- Passes the levelling pull from one link to another at a robot's elbow, turning freely on a fixed axle.
- Datum: axle axis, and the links' outer faces. Sizes outward run away from the links.
- Link pins: 335 mm ahead and 385 mm behind, both 225 mm up; 60 mm across, needing 60 mm of support that starts 2 mm outward. Each must be locked, by way of a 12 mm wide groove round it, whose middle is 32 mm outward.
- Axle: two 55 × 100 × 22.75 mm taper roller bearings, the inner cone backed 20.25 mm outward; an 80 × 100 × 10 mm seal on the link side, a screwed cover on the other. The axle's 144 mm flange reaches 5 mm outward, its threaded end 85 mm.
- Pulls: 11 kN at the front pin, 9 kN at the rear.
- Behind the axle, stay above the arm, which swings up to 45 mm above the axis at 140 mm and 70 mm at 385 mm.
- It also carries a conduit bracket (two M8, 38 mm apart) near the front pin, and a small guide plate (two M6, 30 mm apart).
- 150 yearly, IP54.

Pin positions matter most here, since any error tips the load. The seat for the inner bearing and both 60 mm pin bores are therefore cut in one set-up.

Two legs rise from the hub in a shallow V, which clears the arm behind it. They are 44 mm deep, with a 14 mm web on the link side and rims round open pockets. That puts the iron at the edges, where bending needs it. With all pockets facing one way, the piece is sand-cast flat in ductile iron without cores.

The lugs are 60 mm long, and an M10 set screw locks each pin. In the hub, a 7 mm shoulder separates the two bearing cups. They stand back to back, which resists the tilt from links pulling to one side. The seal shares the inner cup's 100 mm bore.

Pads beside the front lug take the conduit bracket and guide. A tab on the rear leg has an M10 thread.

The model, in FreeCAD:

```python
"""Bell crank.

The axle's axis is the y axis. The links' outer faces lie at y = -202, and outward is -y; ahead is -x, up is +z.
"""

import math

import FreeCAD as App
import Part
from FreeCAD import Vector

FRONT_PIN, REAR_PIN = (-335, 225), (385, 225)  # short sides of the two parallelograms
LINK_Y = -172
DRAFT = math.tan(math.radians(1.5))
STOCK = 3  # on the machined faces and seats of a casting
LEAD = 0.8  # lead-in chamfer of seats
EDGE_BREAK = 0.4  # on the cut edges that a hand meets
PITCH = {4: 0.7, 5: 0.8, 6: 1, 8: 1.25, 10: 1.5, 12: 1.75, 16: 2}
NEAR = Vector(0, -1, 0)
FAR = Vector(0, 1, 0)


def polar(r, angle, centre=(0, 0)):
    return (centre[0] + r * math.cos(math.radians(angle)), centre[1] + r * math.sin(math.radians(angle)))


def ring(count, r, first=0, centre=(0, 0)):
    return [polar(r, first + 360 * k / count, centre) for k in range(count)]


def rectangle(u0, u1, v0, v1, r):
    return [(u0, v0, r), (u1, v0, r), (u1, v1, r), (u0, v1, r)]


def swung(corners, angle, centre=(0, 0)):
    """Corners or spots turned by an angle and moved to a centre."""
    return [(*polar(math.hypot(u, v), math.degrees(math.atan2(v, u)) + angle, centre), *rest) for u, v, *rest in corners]


EYE_R, EYE_WIDTH, EYE_GAP = 54, 60, 2
CRANK_BEARING = (55, 100, 22.75, 21, 18)
LINK_SEAL = (60, 80, 8)
LOCK_SCREW, LOCK_GROOVE = (10, 25), (12, 2)  # a set screw holds each link pin in a groove: width, depth
LINK_NEAR = LINK_Y - EYE_WIDTH / 2
CRANK_Y, CRANK_WEB, CRANK_HUB_R, CRANK_HUB_Y = (-254, -210), 14, 70, (-290, -210)
CRANK = [(-345, 174, 20), (-290, 148, 100), (0, -72, 60), (165, 88, 250), (402, 184, 20), (356, 270, 20), (195, 186, 450), (-110, 180, 500), (-306, 270, 20)]
CRANK_POCKETS = ([(-296, 166, 12), (-84, 8, 8), (-56, 66, 50), (-7, 78, 6), (-7, 170, 6), (-112, 168, 420), (-262, 236, 12)],
                 [(7, 78, 6), (52, 66, 50), (76, 24, 6), (158, 99, 262), (332, 170, 12), (318, 236, 12), (198, 174, 400), (7, 170, 6)])
CRANK_TAB, CRANK_TAB_HOLE = rectangle(95, 127, 112, 180, 15), (111, 129)
CRANK_SHOULDER = (-252, -245)  # between the two cups
CRANK_COVER_SCREWS = ring(6, 59)
ELBOW_BRACKET_AT = (-259, 238)
ELBOW_BRACKET_ANGLE = -23
ELBOW_BRACKET_SPAN = 38
BEARING_FIT = 0.03

CRANK_LUG_Y = (LINK_NEAR - EYE_GAP - EYE_WIDTH, LINK_NEAR - EYE_GAP)
CRANK_PARTING = CRANK_Y[1] - CRANK_WEB / 2


def on_y(y, spots):
    return [Vector(u, y, v) for u, v in spots]


def outline(corners, y, inset=0.0):
    """The wire of rounded corners at the level y, drawn in by inset."""
    points = [Vector(u, v, 0) for u, v, _ in corners]
    hand = math.copysign(1, sum(a.cross(b).z for a, b in zip(points, points[1:] + points[:1])))
    bends = []
    for k, (point, (_, _, r)) in enumerate(zip(points, corners)):
        into = (point - points[k - 1]).normalize()
        out = (points[(k + 1) % len(points)] - point).normalize()
        turn = math.atan2(into.cross(out).z, into.dot(out))
        inward = (out - into).normalize()
        drawn = inset * hand * math.copysign(1, turn)
        tip = point + inward * (drawn / math.cos(turn / 2))
        r = max(r - drawn, 1)
        run = r * abs(math.tan(turn / 2))
        bends.append((tip - into * run, tip + inward * (r / math.cos(turn / 2) - r), tip + out * run))
    edges = []
    for (start, middle, end), following in zip(bends, bends[1:] + bends[:1]):
        edges.append(Part.Arc(start, middle, end).toShape())
        edges.append(Part.LineSegment(end, following[0]).toShape())
    wire = Part.Wire(edges)
    wire.Placement = App.Placement(Vector(0, y, 0), App.Rotation(Vector(1, 0, 0), 90))
    return wire


def slab(corners, a, b, edge, parting=CRANK_PARTING, draft=DRAFT):
    """A cast body between the levels a and b: widest at the parting, drafted away from it, its two rims rounded by edge (one radius for each)."""
    levels = dict.fromkeys((a, parting, b))
    body = Part.makeLoft([outline(corners, h, draft * abs(h - parting)) for h in levels], True, True)
    for h, r in zip((a, b), edge):
        if r:
            body = body.makeFillet(r, rim(body, h))
    return body


def rim(shape, y):
    """The edges of a shape that lie in its end face at y."""
    return [e for e in shape.Edges if abs(e.CenterOfMass.y - y) < 1e-4]


def pocket(corners, mouth, floor, edge=4):
    """The sand that forms a pocket: it narrows toward its floor."""
    return slab(corners, mouth, floor, (0, edge), mouth, 2 * DRAFT)


def drum(centre, r, a, b, draft=DRAFT):
    """A round cast body between the levels a and b, drafted away from the parting."""
    ends = [r - draft * abs(h - CRANK_PARTING) for h in (a, b)]
    points = [Vector(0, a, 0), Vector(ends[0], a, 0), Vector(r, CRANK_PARTING, 0), Vector(ends[1], b, 0), Vector(0, b, 0)]
    body = Part.Face(Part.makePolygon(points + points[:1])).revolve(Vector(0, 0, 0), FAR, 360)
    body.rotate(Vector(0, 0, 0), FAR, -18)  # the front lug's seam lies under the bracket pad
    body.translate(Vector(centre[0], 0, centre[1]))
    return body


def window(centre, r, a, b):
    """The sand that forms a through opening: narrowest at the parting."""
    return drum(centre, r, a, b, -DRAFT)


def turned(profile, start=0, sweep=360):
    """The solid of a profile (r, z) about Z."""
    points = [Vector(r, 0, z) for r, z in profile]
    section = Part.Face(Part.makePolygon(points + points[:1]))
    section.rotate(Vector(0, 0, 0), Vector(0, 0, 1), start)
    return section.revolve(Vector(0, 0, 0), Vector(0, 0, 1), sweep)


# The tools stand on the finished face at z = 0, with z the way out of the metal.

def face(d):
    """Takes the stock off a round pad."""
    return Part.makeCylinder(d / 2, STOCK + 1)


def pad_face(w, h, above, r=10):
    """Takes the stock off a w x h pad."""
    block = Part.makeBox(w, h, above, Vector(-w / 2, -h / 2, 0))
    return block.makeFillet(r, [e for e in block.Edges if abs(e.CenterOfMass.z - above / 2) < 1e-4])


def seat(d, depth):
    """A bore with a lead-in."""
    r = d / 2
    return turned([(0, 0), (r + LEAD, 0), (r, -LEAD), (r, -depth), (0, -depth)])


def mouth(d):
    """The lead-in at a seat's other end."""
    return Part.makeCone(d / 2 - LEAD, d / 2 + LEAD, 2 * LEAD, Vector(0, 0, -2 * LEAD))


def bore(d, depth, above=0):
    return Part.makeCylinder(d / 2, depth + above, Vector(0, 0, -depth))


def tap(d, depth):
    """A blind thread, with its tap drill running on below it."""
    tap_drill = round(d - PITCH[d] + 0.01, 1)
    drilled = depth + 3 * PITCH[d]
    return turned([(0, 0), (d / 2, 0), (d / 2, -depth), (tap_drill / 2, -depth), (tap_drill / 2, -drilled), (0, -drilled)])


def rim_break(d, span=(0, 360)):
    """What the chamfer mill takes off a rim; it runs on a little into the air at both ends.

    span: the angles between which such an edge stands free.
    """
    r, inset, low = d / 2, 2 * EDGE_BREAK, -2 * EDGE_BREAK
    return turned([(r - inset, EDGE_BREAK), (r + EDGE_BREAK, EDGE_BREAK), (r + EDGE_BREAK, low)], span[0], span[1] - span[0])


def drafted(size, height):
    """What is left of a boss's width at this height over its parting."""
    return round(size - 2 * DRAFT * abs(height), 1)


def lock_thread(pin, y, angle):
    """The thread of the set screw that holds a link pin in its lug."""
    tool = bore(LOCK_SCREW[0], EYE_R + 1 - LINK_SEAL[0] / 2 + LOCK_GROOVE[1], above=1)
    return tool, on_y(y, [polar(EYE_R + 1, angle, pin)]), on_y(0, [polar(1, angle)])[0]


def flat_on(point, out):
    """A place on a face, with its x along the piece's x."""
    return App.Placement(point, App.Rotation(Vector(1, 0, 0), Vector(0, 0, 0), out, "ZXY"))


def machine(piece, cuts):
    """Takes the rows of a machining table off a piece."""
    for tool, at, out in cuts:
        for point in at:
            piece = piece.cut(tool.transformed(flat_on(point, out).toMatrix()))
    return piece.removeSplitter()


ELBOW_BRACKET_SCREWS = swung([(-ELBOW_BRACKET_SPAN / 2, 0), (ELBOW_BRACKET_SPAN / 2, 0)], ELBOW_BRACKET_ANGLE, ELBOW_BRACKET_AT)
GUIDE_AT = on_y(-232, swung([(14, 16)], ELBOW_BRACKET_ANGLE, ELBOW_BRACKET_AT))[0]
GUIDE_OUT = on_y(0, [polar(1, ELBOW_BRACKET_ANGLE + 90)])[0]
GUIDE_SCREWS = on_y(-232, swung([(14 - 15, 16), (14 + 15, 16)], ELBOW_BRACKET_ANGLE, ELBOW_BRACKET_AT))


def crank_casting():
    crank = slab(CRANK, *CRANK_Y, (3, 3))
    for corners in CRANK_POCKETS:
        crank = crank.cut(pocket(corners, CRANK_Y[0] - 1, CRANK_Y[1] - CRANK_WEB, 4))
    crank = crank.fuse(slab(CRANK_TAB, CRANK_Y[1] - CRANK_WEB - 9, CRANK_Y[1] - 4, (3, 0)))
    crank = crank.fuse(drum((0, 0), CRANK_HUB_R + 1, CRANK_HUB_Y[0] - STOCK, CRANK_HUB_Y[1] + STOCK))
    crank = crank.cut(window((0, 0), CRANK_BEARING[1] / 2 - 5 - STOCK, CRANK_HUB_Y[0] - 5, CRANK_HUB_Y[1] + 5))
    for pin in (FRONT_PIN, REAR_PIN):
        crank = crank.fuse(drum(pin, EYE_R + 1, CRANK_LUG_Y[0] - STOCK, CRANK_LUG_Y[1] + STOCK))
        crank = crank.cut(window(pin, LINK_SEAL[0] / 2 - STOCK - 1, CRANK_LUG_Y[0] - 5, CRANK_LUG_Y[1] + 5))
    bracket_pad = swung(rectangle(-30, 42, -12, 19.5, 5), ELBOW_BRACKET_ANGLE, ELBOW_BRACKET_AT)
    crank = crank.fuse(slab(bracket_pad, CRANK_LUG_Y[0] - STOCK + 1, CRANK_Y[1] - 2, (0, 2)))
    return crank.removeSplitter()


HUB_NEAR, HUB_FAR = on_y(CRANK_HUB_Y[0], [(0, 0)]), on_y(CRANK_HUB_Y[1], [(0, 0)])
LUGS_NEAR, LUGS_FAR = [on_y(y, [FRONT_PIN, REAR_PIN]) for y in CRANK_LUG_Y]
LUG_NEAR_D, LUG_FAR_D = [drafted(2 * EYE_R + 2, y - CRANK_PARTING) for y in CRANK_LUG_Y]

# Each row: the tool, its places on the finished face, the way out of the metal
CRANK_CUTS = [
    # hub, near face
    (face(2 * CRANK_HUB_R + 6), HUB_NEAR, NEAR),
    # shoulder
    (bore(CRANK_BEARING[1] - 9, CRANK_SHOULDER[1] - CRANK_HUB_Y[0] + 1), HUB_NEAR, NEAR),
    # outer cup
    (seat(CRANK_BEARING[1] - BEARING_FIT, CRANK_SHOULDER[0] - CRANK_HUB_Y[0]), HUB_NEAR, NEAR),
    # cover screws
    (tap(5, 12), on_y(CRANK_HUB_Y[0], CRANK_COVER_SCREWS), NEAR),
    # lugs, near faces
    (face(2 * EYE_R + 6), LUGS_NEAR, NEAR),
    # pin bores
    (mouth(LINK_SEAL[0]), LUGS_NEAR, NEAR),
    # bracket pad
    (face(84), on_y(CRANK_LUG_Y[0], swung([(6, 2)], ELBOW_BRACKET_ANGLE, ELBOW_BRACKET_AT)), NEAR),
    # bracket screws
    (tap(8, 16), on_y(CRANK_LUG_Y[0], ELBOW_BRACKET_SCREWS), NEAR),
    # tie thread
    (bore(10, CRANK_WEB + 10), on_y(CRANK_Y[1] - CRANK_WEB - 9, [CRANK_TAB_HOLE]), NEAR),
    # hub, far face
    (face(2 * CRANK_HUB_R + 6), HUB_FAR, FAR),
    # inner cup and seal
    (seat(CRANK_BEARING[1] - BEARING_FIT, CRANK_HUB_Y[1] - CRANK_SHOULDER[1]), HUB_FAR, FAR),
    # lugs, far faces
    (face(2 * EYE_R + 6), LUGS_FAR, FAR),
    # pin bores
    (seat(LINK_SEAL[0], EYE_WIDTH + STOCK + 1), LUGS_FAR, FAR),
    # hub, break the edge
    (rim_break(drafted(2 * CRANK_HUB_R + 2, CRANK_HUB_Y[0] - CRANK_PARTING)), HUB_NEAR, NEAR),
    # lugs, break the edges
    (rim_break(LUG_NEAR_D, (35, 360)), LUGS_NEAR[:1], NEAR),
    (rim_break(LUG_NEAR_D), LUGS_NEAR[1:], NEAR),
    (rim_break(LUG_FAR_D), LUGS_FAR, FAR),
    # guide pad
    (pad_face(100, 62, 5), [GUIDE_AT + NEAR * 6], GUIDE_OUT),
    # guide screws
    (tap(6, 12), GUIDE_SCREWS, GUIDE_OUT),
    # pin set screws
    lock_thread(REAR_PIN, sum(CRANK_LUG_Y) / 2, 60),
    lock_thread(FRONT_PIN, sum(CRANK_LUG_Y) / 2, 225),
]

result = machine(crank_casting(), CRANK_CUTS)
Part.show(result)
```
